- Body of a mains LED spot lamp. It sheds the LEDs' heat, carries the other parts and is gripped to screw the lamp in.
- 3 W, in still air of 40 °C; rise 30 K at most.
- Datum: front rim, z rearward.
- LED board: 45 mm across, on 0.1 mm of compound at z = 14.5; two M3 × 8 thread-forming screws at radius 18.8, 90° and 270°; 7 mm wire hole on the axis.
- Slotted face plate: 64 mm across, seat at z = 1.05. The distance between the seats clamps lenses that reach radius 25.3. Three M2.5 thread-forming screws at radius 29.3, 0°, 120° and 240°.
- Neck: 48 mm flange at z = 35; three M3 screws at radius 19, same angles, 6.1 mm deep.
- Driver cover: 29.5 mm across, from z = 17 to the neck.
- 100 N sideways at the rim; 90 mm across at most.
- 200,000 a year, one machining set-up.

Three watts at a 30 K rise need about 140 cm² at 7 W/m²K, far more than a plain cup has. I cast a finned cup in aluminium A380, with about 170 cm² outside. With a bare surface it still misses the 30 K by about 7 K. Some 130 cm² of that area lines gaps only 2 to 4 mm wide, where still air barely moves and gives about 2 W/m²K. Only the 78 cm² of a sleeve drawn round the fins earns the full 7 W/m²K. Together that is 0.055 + 0.026 = 0.081 W/K, or a rise of 37 K. So I have the outside coated with a matt lacquer of emissivity 0.9, sprayed before the seats are milled and with the M3 holes plugged. The LED board then still lies on bare metal. The lacquer's radiation lifts the sleeve's figure to about 12 W/m²K, which gives 0.12 W/K and a rise of 25 K. The die opens along the axis, so the fins taper from 4.3 mm at the front to 1.9 mm at the back.

Of 30 fin positions, three pairs merge into wide fins behind the face screws. Pockets core out their roots, where fin, floor and neck boss would otherwise make a thick lump. Six gaps break into the lens room and let air through from the slotted plate.

The floor is 2.5 mm thick and the driver room's wall 2 mm at the back. The M3 holes are cored with 1 degree of draft. Both seats carry 0.3 mm of stock and are milled together, since their 13.45 mm distance sets the clamping. The same set-up drills the three 2.25 mm holes.

The part in CadQuery (millimetres):

```python
"""Heatsink."""

import cadquery as cq
from math import radians, tan

PILOT_D = 2.25
DRILL_DEPTH = 5.5
DRILL_POINT = 0.4
CORED_D, CORED_DRAFT, CORED_DEPTH, CORED_MOUTH_D, CORED_LEAD = 2.85, 1, 7, 3.5, 0.7
PLATE_D, PLATE_T, PLATE_Z = 64, 1.2, -0.3
FACE_SCREW_R = 29.3
RIM_R, RING_R, CORE_R, SINK_L = 38.7, 34, 24, 35
TOOTH_CHAMFER, TOOTH_L, RING_L, CONE_END = 0.9, 3.9, 4.4, 17.5
FINS, WIDE_FINS, FIN_W, FIN_DRAFT, ROOT_FILLET = 30, 3, 4.3, 2, 0.5
FIN_CURVE = (37, 4.8), (33.3, 20), (CORE_R + 0.2, SINK_L)
FLUTE_W, FLUTE_PITCH, FLUTE_Z = 2.2, 4.4, 5
VENTS, VENT_ANGLE = 6, 24
PLATE_SPRING = 0.15  # the plate lies on the lenses, and its screws spring its edge this far down to the seat
RECESS_R, SEAT_Z = PLATE_D / 2 + 0.2, PLATE_Z + PLATE_T + PLATE_SPRING
MOUTH_R, FLOOR_R, FLOOR_Z, FLOOR_T = 31, 24.7, 14.5, 2.5  # lens room
FACING_R, STOCK = 23, 0.3  # milled seat of the LED board
SINK_WALL, DRAFT_IN, DRAFT_OUT, CAST_FILLET = 2, 2.5, 1, 0.8
BOSS_D, FLOOR_BOSS_H, WIRE_HOLE_D = 6, 2.5, 7
BOARD_SCREW_R, NECK_SCREW_R = 18.8, 19
CORING_R, CORING_L, CORING_W, CORING_Z, CORING_DEPTH, CORING_DRAFT = 21.8, 7.4, 4, 12.5, 12, 3
BACK_Z = FLOOR_Z + FLOOR_T
EDGE = 0.3
FACE_SCREWS = cq.Workplane("XY").polarArray(FACE_SCREW_R, 0, 360, WIDE_FINS).vals()
NECK_SCREWS = cq.Workplane("XY").polarArray(NECK_SCREW_R, 0, 360, WIDE_FINS).vals()
BOARD_SCREWS = cq.Workplane("XY").polarArray(BOARD_SCREW_R, 90, 360, 2).vals()
CAST_FRONT = [(0, FLOOR_Z - STOCK), (FLOOR_R, FLOOR_Z - STOCK), (MOUTH_R - 0.4, TOOTH_L), (MOUTH_R, SEAT_Z - STOCK),
              (RECESS_R - 0.5, SEAT_Z - STOCK), (RECESS_R - STOCK, 0), (RIM_R - TOOTH_CHAMFER, 0), (RIM_R, TOOTH_CHAMFER)]


def slope(angle):
    return tan(radians(angle))


def placed(shape, places):
    """Copies of a shape at the places."""
    return cq.Compound.makeCompound([shape.moved(place) for place in places])


def fin_gap(cone_end):
    """The room between two fins. Its floor falls from the ring to the core at cone_end."""
    core = [(CORE_R + (SINK_L - z) * slope(DRAFT_OUT), z) for z in (SINK_L + 1, cone_end)]
    ring = [(RING_R - z * slope(DRAFT_IN), z) for z in (RING_L, -1)]
    flank = cq.Plane(
        cq.Location((0, 0, 0), (0, 0, 1), 180 / FINS) * cq.Location((0, -FIN_W / 2, 0), (1, 0, 0), 90 - FIN_DRAFT)
    )
    return (
        cq.Workplane("XZ")
        .polyline([(RIM_R + 2, -1), (RIM_R + 2, SINK_L + 1), *core, *ring])
        .close()
        .extrude(-FIN_W)
        .edges("|Y")
        .filter(lambda e: 0 < e.Center().z < SINK_L)
        .fillet(2 * ROOT_FILLET)
        .intersect(cq.Workplane(flank).rect(200, 200).extrude(50))
        .faces(cq.selectors.ParallelDirSelector(flank.zDir))
        .edges()
        .filter(lambda e: e.Center().x < RIM_R and 0 < e.Center().z < SINK_L)
        .fillet(ROOT_FILLET)
        .mirror("XZ", union=True)
    )


def cored_hole(depth):
    """A cast hole along +z for an M3 thread-forming screw, with a lead-in."""
    r, end = CORED_D / 2, CORED_D / 2 - (depth - CORED_LEAD) * slope(CORED_DRAFT)
    return (
        cq.Workplane("XZ")
        .polyline([(0, 0), (CORED_MOUTH_D / 2, 0), (r, CORED_LEAD), (end, depth), (0, depth)])
        .close()
        .revolve(360, (0, 0, 0), (0, 1, 0))
    )


def make_casting():
    """The heatsink as it leaves the die."""
    gap, vent = fin_gap(CONE_END).val(), fin_gap(RING_L).val()
    casting = (
        cq.Workplane("XZ")
        .polyline([FIN_CURVE[-1], (0, SINK_L), *CAST_FRONT, (RIM_R - TOOTH_L * slope(FIN_DRAFT), TOOTH_L), FIN_CURVE[0]])
        .threePointArc(*FIN_CURVE[1:])
        .close()
        .revolve(360, (0, 0, 0), (0, 1, 0))
    )

    # fins, and the vents into the lens room; a gap left out makes a wide fin
    angles = [a for a in range(0, 360, 360 // FINS) if a % (360 // WIDE_FINS)]
    gaps = [
        (vent if a % (360 // VENTS) == VENT_ANGLE else gap).moved(cq.Location((0, 0, 0), (0, 0, 1), a))
        for a in angles
    ]
    casting = casting.cut(cq.Compound.makeCompound(gaps))

    # two flutes in each wide fin
    flute_x = (RIM_R - RING_R) / 2
    section = (
        cq.Sketch()
        .push([(flute_x, -FLUTE_PITCH / 2), (flute_x, FLUTE_PITCH / 2)])
        .rect(RIM_R - RING_R, FLUTE_W)
        .reset()
        .vertices()
        .fillet(ROOT_FILLET)
    )
    flutes = (
        cq.Workplane("XY", origin=(0, 0, FLUTE_Z))
        .placeSketch(section)
        .extrude(CONE_END, taper=-DRAFT_OUT)
    )
    wide_fins = cq.Workplane("XY").polarArray(RING_R, 0, 360, WIDE_FINS).vals()
    casting = casting.cut(placed(flutes.val(), wide_fins))

    # bosses of the face screws
    boss = cq.Solid.makeCone(
        BOSS_D / 2, BOSS_D / 2 + CORING_Z * slope(DRAFT_IN), CORING_Z, cq.Vector(0, 0, SEAT_Z - STOCK)
    )
    casting = casting.union(placed(boss, FACE_SCREWS))

    # pockets that core out the roots of the wide fins
    pockets = (
        cq.Workplane("XY", origin=(0, 0, CORING_Z))
        .polarArray(CORING_R, 0, 360, WIDE_FINS)
        .slot2D(CORING_L, CORING_W)
        .extrude(CORING_DEPTH, taper=CORING_DRAFT)
        .faces(">Z")
        .edges()
        .fillet(CAST_FILLET)
    )
    casting = casting.cut(pockets)

    # driver room, with the bosses of the neck screws
    room = (
        cq.Sketch()
        .circle(CORE_R - SINK_WALL)
        .parray(NECK_SCREW_R + BOSS_D, 0, 360, WIDE_FINS)
        .slot(2 * BOSS_D, BOSS_D, mode="s")
        .reset()
        .vertices(">X or <X or >Y or <Y")
        .fillet(2 * CAST_FILLET)
    )
    driver_room = (
        cq.Workplane(cq.Plane(origin=(0, 0, SINK_L), xDir=(1, 0, 0), normal=(0, 0, -1)))
        .placeSketch(room)
        .extrude(SINK_L - BACK_Z, taper=DRAFT_IN)
        .faces("<Z")
        .edges()
        .fillet(CAST_FILLET)
    )
    casting = casting.cut(driver_room)

    # bosses of the board screws, and the wire hole
    floor_boss = cq.Solid.makeCone(BOSS_D / 2 + ROOT_FILLET, BOSS_D / 2, FLOOR_BOSS_H, cq.Vector(0, 0, BACK_Z))
    wire_hole = cq.Solid.makeCone(
        WIRE_HOLE_D / 2, WIRE_HOLE_D / 2 + EDGE, FLOOR_T + STOCK, cq.Vector(0, 0, FLOOR_Z - STOCK)
    )
    casting = casting.union(placed(floor_boss, BOARD_SCREWS)).cut(wire_hole)

    board_hole = cored_hole(STOCK + FLOOR_T + FLOOR_BOSS_H).translate((0, 0, FLOOR_Z - STOCK))
    neck_hole = cored_hole(CORED_DEPTH).rotate((0, 0, 0), (1, 0, 0), 180).translate((0, 0, SINK_L))
    return casting.cut(placed(board_hole.val(), BOARD_SCREWS)).cut(placed(neck_hole.val(), NECK_SCREWS))


casting = make_casting()  # its outside is lacquered matt before the cuts below
drill = (
    cq.Workplane("XZ", origin=(0, 0, SEAT_Z))
    .polyline([(0, 0), (PILOT_D / 2, 0), (PILOT_D / 2, DRILL_DEPTH), (0, DRILL_DEPTH + DRILL_POINT)])
    .close()
    .revolve(360, (0, 0, 0), (0, 1, 0))
)
sink = (
    casting
    .cut(cq.Workplane("XY").circle(RECESS_R).extrude(SEAT_Z))
    .cut(cq.Workplane("XY").circle(FACING_R).extrude(FLOOR_Z))
    .cut(placed(drill.val(), FACE_SCREWS))
)

result = sink
```
